- Fixed tube on a microscope's prism cover; an eyepiece holder turns and slides in it to correct for each eye.
- Datum: the cover's top face; heights run up.
- Cover: M22 x 0.75 thread, 5 mm deep, into which the tube is glued. Keep 18 mm free for light.
- Holder: 31.94 mm sleeve, its lower end at 9.5 mm in mid-travel, braked and sealed by a 31.5 x 1 mm O-ring.
- Focusing ring, fixed to the holder: four-start internal helix, 8 mm lead, 36 mm bore, 37.2 mm groove root, from 10.5 to 21 mm in mid-travel; above it a 37.4 mm bore up to 30.5 mm. Opposite the ring's screw, a ridge of the helix is centred at 12.75 mm in mid-travel.
- Travel: 3.15 mm and 142 degrees each way. An M3 screw in the ring, at 23 mm in mid-travel, points inward to 16.45 mm radius and must be stopped at both ends without jamming.
- Loads: 2 N·m against the stops, 50 N on the eyepiece.
- 8,000 a year.

If the helix ran into a shoulder, 2 N·m would wedge it like a nut. The stop must therefore act sideways. Above the helix I mill the wall away except for one lug, and the ring's screw meets its flanks after 142 degrees each way. The force is about 117 N on aluminium, over 1.25 mm of screw engagement.

The tube is turned from aluminium and black anodised, with bore and helix cut in one chucking so that the eyepiece moves along its axis. The 32 mm bore guides the sleeve with 0.06 mm of clearance. The helix band is 37 mm across and 6.5 mm long, and its grooves are 0.6 mm deep.

The O-ring groove, 33.6 mm across, squeezes the 1 mm cord by 0.17 mm. It lies under the helix band, where the wall is 2.5 mm thick; just below the band only 1 mm remains. The foot narrows to the M22 spigot, with a 19 mm bore for the light. The spigot's thread is glued, because 2 N·m against the upper stop could otherwise unscrew the tube.

CAD program (FreeCAD, mm):

```python
"""Eyepiece tube. Heights count from 43.5 mm below the cover's top face. Above its helix only a lug is left, which the ring's screw meets sideways at each end of its turn; the screw stays clear of the sleeve."""

from math import cos, radians, sin, tan

import FreeCAD as App
import Part
from FreeCAD import Vector

BREAK = 0.2
COVER_H = 43.5
EYE_D = 34
EYE_THREAD, EYE_SPIGOT, EYE_BORE, EYE_FOOT = (22, 0.75), 5, 19, 2.5
DIOPTER_TRAVEL = 3.15
HELIX_D, LEAD, STARTS, HELIX_DEPTH, HELIX_TIP, HELIX_ANGLE, HELIX_PLAY = 37, 8, 4, 0.6, 0.85, 30, 0.2
DIOPTER_TURN = 360 * DIOPTER_TRAVEL / LEAD
BAND_AT = 55
BAND_TOP = 61.5
LUG_D = 35.4
LUG_TOP = 70.4
GUIDE_D = 32
O_RING_AT = 59
O_GROOVE = (33.6, 1.5)
AXIS = Vector(0, 0, 1)


def steps(z, *lands):
    """A turned contour (diameter, z) from its start and each land's diameter and end; a third number is a cone's last diameter."""
    points = []
    for d, end, *last in lands:
        points += [p for p in ((d, z), (last[0] if last else d, end)) if p not in points[-1:]]
        z = end
    return points


def section(outside, inside):
    """The half section (radius, z) of a turned piece, with its outer corners broken."""
    corners = [Vector(d / 2, 0, z) for d, z in outside + inside[::-1]]
    points = []
    for a, b, c in zip(corners[-1:] + corners, corners, corners[1:] + corners[:1]):
        u, v = (b - a).normalize(), (c - b).normalize()
        sharp = b.x > 0 and v.cross(u).y > 0.9 and min((b - a).Length, (c - b).Length) > 2.2 * BREAK
        points += [b - u * BREAK, b + v * BREAK] if sharp else [b]
    return points


def wedge(half, margin, length=30):
    """The room that a radial pin, margin in radius, sweeps over half degrees to each side; a negative margin gives what stays free between two such pins."""
    apex = -margin / sin(radians(half))
    x, y = length * cos(radians(half)), length * sin(radians(half))
    return [Vector(apex, 0, 0), Vector(apex + x, -y, 0), Vector(apex + x, y, 0)]


def outline(points):
    """The closed polygon through the points."""
    return Part.makePolygon(points + points[:1])


HELIX_ROOT = HELIX_D - 2 * HELIX_DEPTH
EYE_TUBE = section(steps(COVER_H - EYE_SPIGOT, (EYE_THREAD[0], COVER_H - 1.5), (EYE_THREAD[0] - 1.1, COVER_H), (EYE_D - 2 * EYE_FOOT, COVER_H + EYE_FOOT, EYE_D),
                         (EYE_D, BAND_AT), (HELIX_D, BAND_TOP), (LUG_D, LUG_TOP)),
                   steps(COVER_H - EYE_SPIGOT, (EYE_BORE, COVER_H + 4), (GUIDE_D, O_RING_AT - O_GROOVE[1] / 2), (O_GROOVE[0], O_RING_AT + O_GROOVE[1] / 2), (GUIDE_D, LUG_TOP)))
LUG = wedge(180 - DIOPTER_TURN, -1.5)
TUBE_HELIX = BAND_AT - 0.75  # where a groove begins, on the x axis


def cut_helix(body, root, z):
    """Cuts the trapezoidal grooves of all starts."""
    reach = HELIX_DEPTH + HELIX_PLAY
    corners = [Vector(root / 2 + h, 0, z + way * (HELIX_TIP / 2 + h * tan(radians(HELIX_ANGLE / 2)))) for h, way in ((0, -1), (reach, -1), (reach, 1), (0, 1))]
    path = Part.makeHelix(LEAD, LEAD, root / 2)
    path.translate(Vector(0, 0, z))
    groove = Part.Wire(path).makePipeShell([outline(corners)], True, True)
    for k in range(STARTS):
        body = body.cut(groove.rotated(Vector(), AXIS, 360 * k / STARTS))
    return body


eye_tube = Part.Face(outline(EYE_TUBE)).revolve(Vector(), AXIS, 360)
eye_tube.rotate(Vector(), AXIS, 135)  # the seam meets both rims of the band in a groove, away from the lug
eye_tube = cut_helix(eye_tube, HELIX_ROOT, TUBE_HELIX)
lug_room = Part.Face(outline(LUG)).extrude(Vector(0, 0, LUG_TOP))
around_lug = Part.makeCylinder(HELIX_D, LUG_TOP - BAND_TOP, Vector(0, 0, BAND_TOP)).cut(lug_room)

result = eye_tube.cut(around_lug).removeSplitter()
Part.show(result)
```
